Two level beams carry the trolley of a model crane, and each rests on two legs, 60 mm square and 1220 mm apart. Measured from the front leg's centre, the carriages roll from 320 mm in front to 1320 mm behind, on a 15 mm wide rail along the top, and the feet of the end stops reach from 440 mm in front to 1440 mm behind. Cross beams, bearing plates, sensors and a cable tray also attach, on all four sides, at places that are only found while setting up. One beam takes up to 250 N from the trolley and should sag less than 0.5 mm; the crane stands indoors, and ten beams are needed a year.

The end stops set the length: 440 + 1440 = 1880 mm. Since the fittings are placed during setting up, I use extruded slotted profile in 6063-T6, so that nothing has to be drilled. At ten a year it is simply sawn to length.

The 60 × 60 mm section matches the legs. It has two slots a face at 30 mm pitch, 8.2 mm wide at the mouth and 16.5 mm behind the lips, so a nut holds anywhere along it. On top, one slot takes the rail and the other the stops.

Its I is about 43 cm⁴. With 250 N at mid-span the beam sags F·L³/48EI = 0.31 mm. With all of it on the overhang, 320 mm before the leg, it sags 0.44 mm. That is the worst place, and it is within the limit.

CAD program (build123d, mm):

```python
"""Girder. z runs rearward from its front end, which lies 440 in front of the front leg's centre; y points up."""

import math
from build123d import *

CELL, SLOT, LIP, CORE = 30, 8.2, 2.1, 6.8
GIRDER_FRONT = -440
GIRDER_REAR = 1440
GIRDER_L = GIRDER_REAR - GIRDER_FRONT


def ring(diameter, count=4, start=45):
    turns = [math.radians(start + 360 * k / count) for k in range(count)]
    return [(diameter / 2 * math.cos(t), diameter / 2 * math.sin(t)) for t in turns]


def profile_loops(rows):
    """Outline and hollows of the profile that is two cells wide and so many rows deep."""
    notch = [(-SLOT / 2, 0), (-SLOT / 2, LIP), (-8.25, LIP), (-8.25, 4.8), (-4, 9)]
    notch += [(-u, v) for u, v in notch[::-1]]
    arm = [(-9, 21), (-9, 10.5), (-4.6, 6), (-4.6, 2.2)]
    arm += [(-u, v) for u, v in arm[::-1]]
    outline, hollow = [], []
    for k, (cells, reach) in enumerate([(2, rows * CELL / 2), (rows, CELL)] * 2):
        def place(u, v):
            p = Vector(u, v - reach).rotate(Axis.Z, 90 * k)
            return round(p.X, 3), round(p.Y, 3)
        half = cells * CELL / 2
        outline += [place(-half, 1.2), place(0.35 - half, 0.35), place(1.2 - half, 0)]
        outline += [place((n + 0.5) * CELL - half + u, v) for n in range(cells) for u, v in notch]
        hollow += [place(n * CELL - half + u, v) for n in range(1, cells) for u, v in arm][:-1]
    cores = [[(round(x + u, 3), round((n - (rows - 1) / 2) * CELL + v, 3)) for u, v in ring(CORE, 12, 0)]
             for x in (-CELL / 2, CELL / 2) for n in range(rows)]
    return outline, [hollow, *cores]


def profile_section(rows):
    outline, hollows = profile_loops(rows)
    with BuildSketch() as section:
        Polygon(*outline, align=None)
        for loop in hollows:
            Polygon(*loop, align=None, mode=Mode.SUBTRACT)
    return section.sketch


rows = 2
length = GIRDER_L

with BuildPart() as bar:
    extrude(profile_section(rows), amount=length)

result = bar.part
```
